A three-way stopcock lies in an open cradle, which already takes the turning torque. Something must stop it from coming out to the front when a hose is tugged.

From the point where the stopcock's bores cross:
- the cradle's front face and the fronts of the ports lie level, 3.2 mm in front;
- the stopcock's round body, 11 mm across, sticks out through that plane;
- ports 6.4 mm wide run up, down and left;
- the cradle is 16 mm high and ends 14.5 mm to the right. It has pilot holes for 2.9 mm tapping screws 10.5 mm to the right, 5 above and below; their heads are 2.4 mm high;
- the stopcock's handle, 12 mm in radius, sweeps round from 10 mm in front.

The piece goes on after the stopcock, whose handle is already fitted. Volume: 80 a year.

The handle is wider than the body, so a closed ring couldn't pass over it. A fork can: it slides in from the right, behind the handle, and its 11.4 mm slot closes round the 11 mm body.

Its two prongs cross the upper and lower ports and reach 4 mm to the left of the axis, past the ports' far edge at 3.2 mm. Each prong is 3.3 mm wide beside the body. The left port needs no cover, since the other two already hold the body.

The sweeping handle limits the thickness. At 2.4 mm, with screw heads of 2.4 mm on top, the stack ends 8 mm in front of the axis, 2 mm short of the handle. Both screws sit on the right, where the fork is solid.

With only hose tugs to bear, a flat PLA print does. Its layers lie in the plate's plane, so the prongs bend along them.

The part in CadQuery (millimetres):

```python
"""Valve keeper. A fork that holds the stopcock's ports in the cradle."""

import cadquery as cq

SIDES = (-1, 1)
PUSH_FIT = 0.2
M3_CLEAR = 3.4
COCK_D = 11
PORT_D = 6.4
CRADLE, KEEPER_T, KEEPER_HOLE = (-8.5, 14.5, 8), 2.4, (10.5, 5)


def out(depth):
    """The upright plane so far in front of the origin."""
    return cq.Workplane("XZ", origin=(0, -depth, 0))


result = (
    out(PORT_D / 2)
    .moveTo((CRADLE[1] - 4) / 2, 0)
    .rect(CRADLE[1] + 4, 18)
    .extrude(KEEPER_T)
    .edges("|Y")
    .fillet(1)
    .moveTo(-COCK_D / 2, 0)
    .slot2D(2 * COCK_D + 2 * PUSH_FIT, COCK_D + 2 * PUSH_FIT)
    .cutBlind(KEEPER_T)
    .pushPoints([(KEEPER_HOLE[0], s * KEEPER_HOLE[1]) for s in SIDES])
    .circle(M3_CLEAR / 2)
    .cutBlind(KEEPER_T)
)
```
